Foot of a floor-mounted robot arm, indoors, 800 a year. Datum: vertical axis, floor z 0; x rearward, angles from x; mm.

- Loads: 7,800 Nm torque, 9,600 Nm tilt.
- Floor: M20 on Ø790 at 19/110/155/205/250/341°; Ø20 pins at 65/295°.
- Gearbox above: Ø245 face at z 345, twelve M16 on Ø176 from 0°. Central drain hose to M16x1.5 cock, y 391.5, z 35.
- Cable shell: inner radius 350, z 131–445; M6 at 37.5/176.3/183.7/322.5°, z 195/415.
- Rear box: back x 335; M5 at y ±15/±123, z 254.5/380.5. Cable window y −103/−25, z 262.5/372.5; inside, entry frame on M5, 56×130 apart.
- Stop rod: Ø35 along y, x 364, z 423, held at y ±165 to ±197; 55 kN.
- Hose clamp: M6 at radius 252/318, −74°, z 134.
- Zero pin: Ø8, radius 356, −23°, z 445.
- Earth: M8 at y −60, z 200; M6 at y −64, z 255 and y −130, z 215.
- Outside radius 320, the column sweeps above z 448.

The base must carry tilt from a 245 mm gearbox face out to bolts on a 790 mm circle, and hold a box, a guard and a stop. One sand casting in ductile iron joins all of these; weight does no harm at the floor.

A hollow cone with a wall of about 11 mm rises to the gearbox. Near its top the tilt gives 9.6 million Nmm / (π × 145² × 11) = 13 MPa. The flatter deck is the weaker path, so eight 10 mm ribs under it run from the cone to the bolt and pin ears. The hollow centre leaves room for the drain hose and for fitting the M16 screws from below.

A flat rear wall, 14 mm thick, takes the box and cable entry. Its two lugs hold the stop rod over 32 mm each. A front post carries the guard's other edges. Eight 7 mm holes drain the deck.

Foot, gearbox seat, bolt seats and the top at z 445 are milled, which leaves 3 mm below the column.

The model, in CadQuery:

```python
"""Base."""

import math
import cadquery as cq

POSE = {"A1": -90}
STOCK = 3  # on cast faces that are machined
LEAD_IN = 0.8
GEAR_FLANGE_FROM, GEAR_HEIGHT, GEAR_OUTPUT, GEAR_OUT_CIRCLE, GEAR_OUT_SCREWS = 30, 125, 245, 176, 12
FOOT_R, FOOT_CIRCLE, FOOT_SEAT, FOOT_EAR = 392, 790, 40, 422
BOLT_ANGLES, PIN_ANGLES = (19, 110, 155, 205, 250, 341), (65, 295)
FOOT_RIB, FOOT_RIB_EDGE = 10, [(181, 55, 20), (335, 6, 40), (370, 6)]  # the ribs under the deck run down to the soles of the ears
DECK = 130
GUARD_R = 350
GUARD_TOP = 445
GUARD_GAP = 34
GUARD_SWEEP, GUARD_SCREW_INSET, GUARD_SCREW_LEVELS = 145.8, 3.5, (195, 415)  # two like halves, which meet on a post
WALL_IN, WALL_OUT = 321, 335
DECK_ANGLE = -74  # where the harness is clamped to the deck
BOX_LOW = 240
BOX_HIGH = 395
BOX_MID = (BOX_LOW + BOX_HIGH) / 2
LID_SCREWS = [(y, z) for y in (-54, 54) for z in (-63, 63)]
LID_MIDDLES = (-69, 69)
SPACERS = [(middle + y, BOX_MID + z) for middle in LID_MIDDLES for y, z in LID_SCREWS]
WINDOW_WIDTH, WINDOW_HEIGHT = 72, 104  # cable way through wall and box, shut by a cable entry frame
ENTRY_Y = -64
ENTRY_SCREWS = [(ENTRY_Y + u, BOX_MID + v) for u in (-28, 28) for v in (-65, 65)]
STOP_ROD = (364, 423)
STOP_ROD_D = 35
SLIDER_WIDTH = 40
SLIDER_TRAVEL = 65
CRUSH_LENGTH = 80
STOP_LUG, LUG_END = SLIDER_WIDTH / 2 + SLIDER_TRAVEL + CRUSH_LENGTH, 197
LUG_FRONT, LUG_HALF = STOP_ROD[0] + 27, 22
BOX_EARTH, BASE_BOND = (-64, BOX_LOW + 15), (-130, 215)
DRAIN_COCK = (0, FOOT_R - 0.5, 35)  # A1's oil runs off through a hose
A1_SEAT = 440
A1_INPUT = A1_SEAT + GEAR_FLANGE_FROM
A1_OUTPUT = A1_INPUT - GEAR_HEIGHT
A1_GAUGE_R = 356
A1_GAUGE_ANGLE = 67
PILOT_DEPTH = 6
NOTCH_D, NOTCH_LENGTH = 8, 10  # diameter and depth of the zero pin's hole
CLAMP_SPAN = 66


def polar(r, angle, about=(0, 0)):
    return about[0] + r * math.cos(math.radians(angle)), about[1] + r * math.sin(math.radians(angle))


def circle_of(d, count):
    return [polar(d / 2, 360 * k / count) for k in range(count)]


def turned(part, angle):
    return part.rotate((0, 0, 0), (0, 0, 1), angle)


def taut(level, circles, grow=0):
    """The wire of a band drawn anticlockwise round circles (x, y, r)."""
    circles = [(x, y, r + grow) for x, y, r in circles]
    following = circles[1:] + circles[:1]
    normals = [math.degrees(math.atan2(b[1] - a[1], b[0] - a[0]) - math.acos((a[2] - b[2]) / math.dist(a[:2], b[:2])))
               for a, b in zip(circles, following)]
    band = cq.Workplane("XY", origin=(0, 0, level)).moveTo(*polar(circles[0][2], normals[-1], circles[0]))
    for k, (c, after) in enumerate(zip(circles, following)):
        come, go = normals[k - 1], normals[k]
        sweep = (go - come) % 360
        band = band.threePointArc(polar(c[2], come + sweep / 2, c), polar(c[2], go, c)).lineTo(*polar(after[2], go, after))
    return band.close().val()


def oblong(u0, u1, v0, v1, r):
    return [(u0 + r, v0 + r, r), (u1 - r, v0 + r, r), (u1 - r, v1 - r, r), (u0 + r, v1 - r, r)]


def drafted(circles, levels):
    """A straight loft of one outline through (level, growth) steps."""
    return cq.Workplane(obj=cq.Solid.makeLoft([taut(level, circles, grow) for level, grow in levels], True))


def cornered(work, points):
    """Draws a closed outline through corners (a, b) or (a, b, radius)."""
    corners = [cq.Vector(p[0], p[1]) for p in points]
    for k, p in enumerate(points):
        here = corners[k]
        stretch = [here]
        if len(p) == 3:
            back, on = (corners[k - 1] - here).normalized(), (corners[(k + 1) % len(points)] - here).normalized()
            half = back.getAngle(on) / 2
            run = p[2] / math.tan(half)
            stretch = [here + back * run, here + (back + on).normalized() * (p[2] / math.sin(half) - p[2]), here + on * run]
        start = (stretch[0].x, stretch[0].y)
        work = work.lineTo(*start) if k else work.moveTo(*start)
        if len(stretch) == 3:
            work = work.threePointArc(stretch[1], stretch[2])
    return work.close()


def spun(profile):
    """Revolves a half section of (radius, level) corners."""
    return turned(cornered(cq.Workplane("XZ"), profile).revolve(360, (0, 0, 0), (0, 1, 0)), 7)


def tapped_m6(depth):
    """Cutter for a blind M6 thread that goes down from the origin."""
    return spun([(0, -depth - 4.5), (2.5, -depth - 3), (2.5, -depth), (3, -depth), (3, 1), (0, 1)])


DRAINS = circle_of(630, 8)
OUTPUT_SPOTS = circle_of(GEAR_OUT_CIRCLE, GEAR_OUT_SCREWS)
GUARD_HALVES = (0, 360 - 2 * GUARD_GAP - GUARD_SWEEP)
GUARD_ANGLES = (GUARD_GAP + GUARD_SCREW_INSET, GUARD_GAP + GUARD_SWEEP - GUARD_SCREW_INSET)
A1_NOTCH = polar(A1_GAUGE_R, A1_GAUGE_ANGLE + POSE["A1"])


def base_wall():
    post = [(WALL_OUT, 176, 6), (298, 196, 2), polar(GUARD_R - 0.7, 33.3), polar(GUARD_R - 0.1, 36), polar(GUARD_R - 0.1, 39),
            (*polar(GUARD_R - 0.7, 41), 2), (248, 216, 4), (282, 180, 20), (WALL_IN, 162, 12)]
    foot = cq.Workplane("XY", origin=(0, 0, DECK - 6))
    height = GUARD_TOP + STOCK - (DECK - 6)
    wall = cornered(foot, [(x, -y, *r) for x, y, *r in post[::-1]] + post).extrude(height)
    window = (
        cq.Workplane("YZ", origin=(WALL_IN - 5, ENTRY_Y, BOX_MID))
        .rect(WINDOW_WIDTH + 6, WINDOW_HEIGHT + 6)
        .extrude(WALL_OUT - WALL_IN + 10)
        .edges("|X")
        .fillet(18)
    )
    wall = wall.cut(window)
    # lugs for the trailing stop
    back, low, high = WALL_IN - 26, STOP_ROD[1] - LUG_HALF - 4, GUARD_TOP + STOCK - 0.5
    lug = (
        cq.Workplane("XZ", origin=((back + LUG_FRONT) / 2, LUG_END, (low + high) / 2))
        .rect(LUG_FRONT - back, high - low)
        .extrude(LUG_END - STOP_LUG)
        .edges("|Y")
        .fillet(8)
    )
    wall = wall.union(lug).union(lug.mirror("XZ"))
    wall = wall.union(cq.Workplane("XY", origin=(*A1_NOTCH, GUARD_TOP - 8)).circle(8).extrude(8 + STOCK))
    front = [(*polar(GUARD_R - 0.5, 174.5), 2), polar(GUARD_R - 0.1, 175.3), polar(GUARD_R - 0.1, 177.3)]  # the post on which the guard's halves meet
    outline = [(20 - GUARD_R, 33, 5), *front, *((x, -y, *r) for x, y, *r in front[::-1]), (20 - GUARD_R, -33, 5)]
    return wall, cornered(foot, outline).extrude(height)


def base_body():
    top = A1_OUTPUT + PILOT_DEPTH + STOCK
    body = spun([(0, -STOCK), (FOOT_R, -STOCK), (FOOT_R - 2, 92, 12), (360, DECK, 8), (198, DECK, 50), (142, top), (0, top)])
    ear = drafted([(365, 0, 50), (FOOT_EAR - 30, 0, 30)], [(-STOCK, 0), (FOOT_SEAT + 2, -1.2)])
    recess = drafted(oblong(371, 450, -42, 42, 16), [(FOOT_SEAT + 2, 0), (DECK + 5, 2.5)])
    for angle in BOLT_ANGLES + PIN_ANGLES:
        body = body.union(turned(ear, angle)).cut(turned(recess, angle))
    for part in base_wall():
        body = body.union(part)
    pad = drafted([(252, 0, 18), (318, 0, 18)], [(DECK - 2, 1), (DECK + 4, 0)])  # pad for the hose clamp
    return body.union(turned(pad, DECK_ANGLE))


def base_room():
    room = spun([(0, -30), (FOOT_R - 12, -30), (FOOT_R - 13, 88, 8), (354, DECK - 11, 6), (189, DECK - 11, 61),
                 (139, A1_OUTPUT - 24, 10), (60, A1_OUTPUT - 24, 6), (60, A1_OUTPUT + 40), (0, A1_OUTPUT + 40)])
    ear = (
        cq.Workplane("XY", origin=((357 + 450) / 2, 0, -STOCK - 1))
        .rect(450 - 357, 110)
        .extrude(DECK + STOCK + 1)
        .edges("|Z")
        .fillet(24)
    )
    rib = cornered(
        cq.Workplane("XZ", origin=(0, FOOT_RIB / 2, 0)),
        [*FOOT_RIB_EDGE, (FOOT_RIB_EDGE[-1][0], DECK + 80), (160, DECK + 80)],
    ).extrude(FOOT_RIB)
    for angle in BOLT_ANGLES + PIN_ANGLES:
        room = room.cut(turned(ear, angle)).cut(turned(rib, angle))
    pad = cq.Workplane("XY", origin=(285, 0, DECK - 18)).slot2D(CLAMP_SPAN + 28, 28).extrude(18)
    return room.cut(turned(pad, DECK_ANGLE))


def cylinders(level, spots, d, height):
    return cq.Workplane("XY", origin=(0, 0, level)).pushPoints(spots).circle(d / 2).extrude(height)


base = base_body().cut(base_room())
base = base.cut(cq.Workplane("XY", origin=(0, 0, GUARD_TOP)).rect(1000, 1000).extrude(10))

# foot
base = base.cut(cylinders(-STOCK - 0.1, [(0, 0)], 2 * FOOT_EAR + 10, STOCK + 0.1))

# pedestal, A1 pilot and output screws
pilot_top, pilot_r = A1_OUTPUT + PILOT_DEPTH, GEAR_OUTPUT / 2
base = base.cut(cylinders(A1_OUTPUT - 24.1, OUTPUT_SPOTS, 28, 2.1))
base = base.cut(cylinders(pilot_top, [(0, 0)], 296, STOCK + 0.1))
base = base.cut(spun([(0, A1_OUTPUT), (pilot_r, A1_OUTPUT), (pilot_r, pilot_top - LEAD_IN), (pilot_r + LEAD_IN + 0.1, pilot_top + 0.1), (0, pilot_top + 0.1)]))
base = base.cut(cylinders(A1_OUTPUT - 25, OUTPUT_SPOTS, 17.5, 26))

# bolt seats, floor bolts M20 and locating holes
bolts = [polar(FOOT_CIRCLE / 2, a) for a in BOLT_ANGLES]
pins = [polar(FOOT_CIRCLE / 2, a) for a in PIN_ANGLES]
base = base.cut(cylinders(FOOT_SEAT, bolts, 40, 2.1))
base = base.cut(cylinders(-1, bolts, 22, FOOT_SEAT + 4))
base = base.cut(cylinders(-1, pins, 20, FOOT_SEAT + 4))

# A1 notch
notch_deep = NOTCH_LENGTH + 1.5
notch = spun([(0, -notch_deep - 0.3 * (NOTCH_D - 0.15)), (NOTCH_D / 2, -notch_deep), (NOTCH_D / 2, 1), (0, 1)])
base = base.cut(notch.translate((*A1_NOTCH, GUARD_TOP)))

# hose clamp
for side in (-1, 1):
    base = base.cut(tapped_m6(13).translate((*polar(285 + side * CLAMP_SPAN / 2, DECK_ANGLE), DECK + 4)))

# drains of the cable trough
base = base.cut(cylinders(DECK - 12, DRAINS, 7, 13))

# box spacers and cable entry, box earth and bonding screw, earth screw
for d, spots in ((5, SPACERS + ENTRY_SCREWS), (6, [BOX_EARTH, BASE_BOND]), (8, [(-60, 200)])):
    base = base.cut(
        cq.Workplane("YZ", origin=(WALL_IN - 1, 0, 0)).pushPoints(spots).circle(d / 2).extrude(WALL_OUT - WALL_IN + 2)
    )

# stop rod
base = base.cut(
    cq.Workplane("XZ", origin=(STOP_ROD[0], LUG_END + 1, STOP_ROD[1])).circle(STOP_ROD_D / 2).extrude(2 * LUG_END + 2)
)

# drain cock
base = base.cut(
    cq.Workplane("XZ", origin=(DRAIN_COCK[0], DRAIN_COCK[1] + 1, DRAIN_COCK[2])).circle(8).extrude(15)
)

# guard screws
guard_screw = tapped_m6(12).rotate((0, 0, 0), (0, 1, 0), 90)
for half in GUARD_HALVES:
    for angle in GUARD_ANGLES:
        for z in GUARD_SCREW_LEVELS:
            base = base.cut(turned(guard_screw.translate((GUARD_R, 0, z)), half + angle))

result = base
```
